We need the deck of a quadcopter: it ties the standoffs together and carries the battery on top. Datum: frame centre, x right, y forward, in mm.

It lies on eight M3 standoffs, 5 across, at (±12, 70), (±12, 30), (±15, −30.5) and (±16, −77). Two upright camera plates, 2 thick, come up at (±12, 50) with tabs 12 long and 1.9 high, which it must hold without play lengthwise. The camera between them tilts up to 45° and looks out past the nose.

The battery weighs 220 g and presses down with 22 N at full thrust. A strap 20 wide goes round deck and battery, either over the control boards or between y = −39 and −65; it mustn't wander. The battery's lead comes up through the deck behind the boards, and is tied near the tail.

Mass matters, and so does price. Yearly need: 1,200.

A flat plate with many openings, made cheaply in 1,200s, is a routing job. Phenolic laminate 2 mm thick is enough. With 22 N in the middle of the 60.5 mm between standoffs, and about 19 mm of material left across the waist, the stress is 333 / 12.7 ≈ 26 MPa.

The outline is waisted in two places, over the control boards and behind the middle standoffs, where it is 31 mm wide. The wider parts on either side keep the strap in place.

The nose is open between the front standoffs, back to y = 60, so that the camera can look up. Slots of 13.6 x 2.05 mm take the camera plates' tabs; their round ends meet the tab's corners and leave no play lengthwise.

Windows on both sides of a central spine save mass. One more on the centre line passes the battery lead, and two 2 mm slots near the tail take its tie.

The model, in build123d:

```python
"""Top plate."""

from build123d import *

NOSE_POST, CAGE_POST, BAY_POST, TAIL_POST = (12, 70), (12, 30), (15, -30.5), (16, -77)
TOP_T = 2
CHEEK_T = 2
M3_HOLE = 3.2
TIE_SLOT_W = 2
CAGE_W = 22  # takes 19 and 20 wide micro cameras with spacers
CHEEK_Y = (NOSE_POST[1] + CAGE_POST[1]) / 2
CHEEK_X = (CAGE_W + CHEEK_T) / 2
TAB_SLOT_L, TAB_SLOT_W = 13.6, CHEEK_T + 0.05  # the round ends meet the tab's corners
NOSE = [(0, 60, 0), (8, 60, 6), (8.7, 73.5, 3.3), (15.5, 73.5, 3.3)]
DECK_SIDE = [(17.5, 25, 4), (20.5, 15.5, 10), (18.3, 7, 12), (18.3, -3.5, 25), (22.5, -16.5, 7)]
DECK_NOTCH = [(2, -67.5, 3), (0, -67.5, 0)]
TOP_SHOULDER = [(15.5, 26.5, 1)]
TOP_TAIL = [(19.5, -25.5, 10), (19.5, -32, 5), (15.5, -38.5, 8), (15.5, -65.5, 5), (19.5, -69.5, 5), (19.5, -81.5, 3.5), (10.5, -81.5, 2)]
SPINE, WINDOW_R = 4.2, 0.8
DECK_WINDOWS = [[(SPINE, 26, WINDOW_R), (12, 20, 1), (SPINE, 7, WINDOW_R)],
                [(13, 9.5, WINDOW_R), (SPINE, 0, 3), (SPINE, -15, 5), (10, -23.5, 2), (13, -23.5, 2), (16.5, -16.5, 3), (13, -5, 20)],
                [(9.5, -37, WINDOW_R), (SPINE, -46.5, 8), (SPINE, -60.5, 3), (7.5, -64.5, 1.2), (9.5, -64.5, 1.2)]]
LEAD_WINDOW = [(0, -17.5, 2), (5.5, -25, 4), (2, -41, 1.8)]
LEAD_SLOT = (10.5, -75), (8.5, -73)


def pair(*points):
    """Each point and its mirror image, left first."""
    return [(side * x, y) for x, y in points for side in (-1, 1)]


def both_sides(half):
    """A whole outline from its right half."""
    corners = half + [(-x, y, r) for x, y, r in reversed(half) if x]
    return [(x, y, r) for x, y, r in corners if x or r]


def left(corners):
    return [(-x, y, r) for x, y, r in corners]


def shape(corners):
    """The sketch inside straight lines from corner to corner, each corner rounded by its radius."""
    with BuildSketch() as sketch:
        with BuildLine():
            FilletPolyline([(x, y) for x, y, _ in corners], radius=[r for _, _, r in corners], close=True)
        make_face()
    return sketch.sketch


def slot(ends, width):
    """A slot between two centres, and its mirror image."""
    (x0, y0), (x1, y1) = ends
    with BuildSketch() as slots:
        for side in (-1, 1):
            SlotCenterPoint((side * (x0 + x1) / 2, (y0 + y1) / 2), (side * x1, y1), width)
    return slots.sketch


def tab_slots():
    """The slots in which the camera plates stand."""
    with BuildSketch() as slots:
        with Locations(*pair((CHEEK_X, CHEEK_Y))):
            SlotOverall(TAB_SLOT_L, TAB_SLOT_W, rotation=90)
    return slots.sketch


def deck_windows():
    return [shape(c) for window in DECK_WINDOWS for c in (window, left(window))] + [shape(both_sides(LEAD_WINDOW))]


FRONT_POSTS, REAR_POSTS = pair(NOSE_POST, CAGE_POST), pair(BAY_POST, TAIL_POST)

with BuildPart() as part:
    with BuildSketch():
        add(shape(both_sides(NOSE + TOP_SHOULDER + DECK_SIDE + TOP_TAIL + DECK_NOTCH)))
        add([*deck_windows(), slot(LEAD_SLOT, TIE_SLOT_W), tab_slots()], mode=Mode.SUBTRACT)
    extrude(amount=TOP_T)
    with Locations(*FRONT_POSTS, *REAR_POSTS):
        Hole(M3_HOLE / 2)

result = part.part
```
